Between the two decks of a transfer switch, this part holds the flat backs of two pole housings, each 35 wide and 92 deep, 12 apart and insulates one from the other. Counted from its middle, each housing has at both ends a tongue 7 wide and 2 high that reaches y = ±45.7, with ears 12 across whose outer faces lie at y = ±43.9; two M4 tie rods run across the width at mid-height, y = ±38.5, and each clamps the row of poles with 0.5 N m / (0.2 x 4 mm) = 625 N; the rear face carries a glued cable tie mount 12.5 square, 8 off centre; at both ends the peg of a terminal shroud enters at mid-width, right under the upper housing's tongue, and needs an opening 2.2 wide and 1.7 high. The yearly need is 40,000.

Clamping force runs across the part, and two live decks lie above and below it. A closed web at mid-height serves both needs: it is 2 thick, insulates, and carries the rods' force. Taken by the web alone, 2 x 625 N / (68 x 2 mm2) = 9 MPa.

The part is injection moulded in PA6-GF30 V0. Solid, it would be 12 thick and would sink and warp. So it is cored from both faces into cells 5 deep, with ribs of 1.2 between them.

At each end the web stops, and a channel runs through the full height. It gives room to the tie rod and to the ears of both housings. The end wall beyond it is 2 thick. The ears lie 0.1 behind this wall, which stops the housings from sliding outward, and slots 7.2 wide in it hold the tongues sideways. Holes of 4.3 in the side walls guide the rods.

CAD program (CadQuery, mm):

```python
"""Pole spacer."""

import cadquery as cq

DRAFT = 0.5
WALL, RIB = 2, 1.2
CORNER_R = 0.8
ROOT_R = 0.5
PLAY = 0.1
M4_HOLE = 4.3
PITCH = 35
HALF_D = 46
SPACER_H = 12
TONGUE_W = 7
TONGUE_H = 2
ROD_Y = 38.5
ROD_CHANNEL = 4.3  # from a rod to the spacer's first rib
PEG_SLOT = (3.4, 2.2)


def spacer_frame(width, tongue, cells):
    """The dark frame between the decks: cells on both sides of a web, open channels for the tie rods, and seats for the shells' tongues."""
    top, inside, rib = SPACER_H / 2, width - 2 * (WALL - PLAY), ROD_Y - ROD_CHANNEL
    pitch = (2 * rib - RIB) / cells
    channel_end = HALF_D - WALL

    outline = cq.Sketch().rect(inside, channel_end - rib).vertices().fillet(CORNER_R)
    channel = (
        cq.Workplane("XY", origin=(0, (rib + channel_end) / 2, top))
        .placeSketch(outline)
        .extrude(-top, taper=DRAFT)
    )
    cell = (
        cq.Workplane("XY", origin=(0, 0, top))
        .rect(inside, pitch - RIB)
        .extrude(-(top - WALL / 2), taper=DRAFT)
        .edges("not >Z")
        .fillet(ROOT_R)
    )
    seat = cq.Workplane("XY", origin=(0, ROD_Y, top - TONGUE_H - PLAY)).box(
        tongue + 2 * PLAY, HALF_D - ROD_Y, TONGUE_H + PLAY, centered=(True, False, False)
    )

    half = cq.Workplane("XY").rect(width, 2 * HALF_D).extrude(top, taper=DRAFT)
    half = half.cut(channel).cut(channel.mirror("XZ"))
    for i in range(cells):
        half = half.cut(cell.translate((0, (i - (cells - 1) / 2) * pitch, 0)))
    half = half.cut(seat).cut(seat.mirror("XZ"))

    rods = (
        cq.Workplane("YZ")
        .pushPoints([(-ROD_Y, 0), (ROD_Y, 0)])
        .circle(M4_HOLE / 2)
        .extrude(width, both=True)
    )
    return half.union(half.mirror("XY")).cut(rods)


spacer = spacer_frame(PITCH, TONGUE_W, 2)
for y in (-HALF_D, HALF_D):  # for the peg of a terminal shroud
    peg_slot = (
        cq.Workplane("XZ", origin=(0, y, SPACER_H / 2 - TONGUE_H))
        .slot2D(*PEG_SLOT, angle=90)
        .extrude(2 * WALL, both=True)
    )
    spacer = spacer.cut(peg_slot)

result = spacer
```
